A rubber buffer, 30 mm in diameter, stands upright between the robot's frame and a drive arm beneath it. The arm slopes 23 degrees down to the rear, so the buffer needs something level to press on. Design that seat.

On the buffer's axis, the arm's top lies 12 mm below the buffer's lower face. The arm is a welded steel tube, 30 mm wide with 2 mm walls. At rest the buffer presses with about 60 N. If the clamping rod behind it works loose, one side's bump load of 1.5 kN comes through the seat. There is mud and water here. Quantity: 40 a year.

The simplest level face on a slope is a slice of round bar with one square cut and one at 23 degrees. I make it from 30 mm bar in S355 and weld it to the arm. A folded bracket would need more cuts and would trap mud.

At 30 mm the seat supports the whole buffer. It also spans the arm's full width, so the load reaches the side walls and does not dent the 2 mm top wall between them. On the axis it is 12 mm high, which makes it 5.7 mm at the front and 18.4 mm at the rear.

The 1.5 kN spreads to 2.1 MPa over the face, so strength decides nothing here.

The part in build123d (millimetres):

```python
"""Spring seat. A wedge of round bar that gives the rubber spring a level face on the sloping arm."""

import math
from build123d import *

RAIL_TUBE = (30, 60, 2, 4)
ARM_TUBE = (30, 40, 2, 3)
DRIVE_Y, DRIVE_Z = 449, 308
RAIL_TOP = 510
RAIL_UNDER = RAIL_TOP - RAIL_TUBE[1]
CUP_Y = 530
CUP_FLOOR = 8
BUFFER = (30, 40)
BUFFER_SQUEEZE = 1
DRIVE_TILT = 23
CASE_TOP = 50
LID_T = 10
MOTOR_PLATE_T = 8
ARM_UNDER = CASE_TOP + LID_T + MOTOR_PLATE_T
sin, cos, tan = (lambda a, f=f: f(math.radians(a)) for f in (math.sin, math.cos, math.tan))
TOP = (Align.CENTER, Align.CENTER, Align.MAX)
ARM_TOP = ARM_UNDER + ARM_TUBE[1]
SPRING_SEAT_Z = RAIL_UNDER - CUP_FLOOR - BUFFER[1] + BUFFER_SQUEEZE
SPRING_SEAT_H = SPRING_SEAT_Z - DRIVE_Z - ARM_TOP / cos(DRIVE_TILT) + (CUP_Y - DRIVE_Y) * tan(DRIVE_TILT)

with BuildPart() as part:
    Cylinder(BUFFER[0] / 2, 2 * SPRING_SEAT_H, align=TOP)
    split(bisect_by=Plane((0, 0, -SPRING_SEAT_H), z_dir=(0, sin(DRIVE_TILT), cos(DRIVE_TILT))))

result = part.part
```
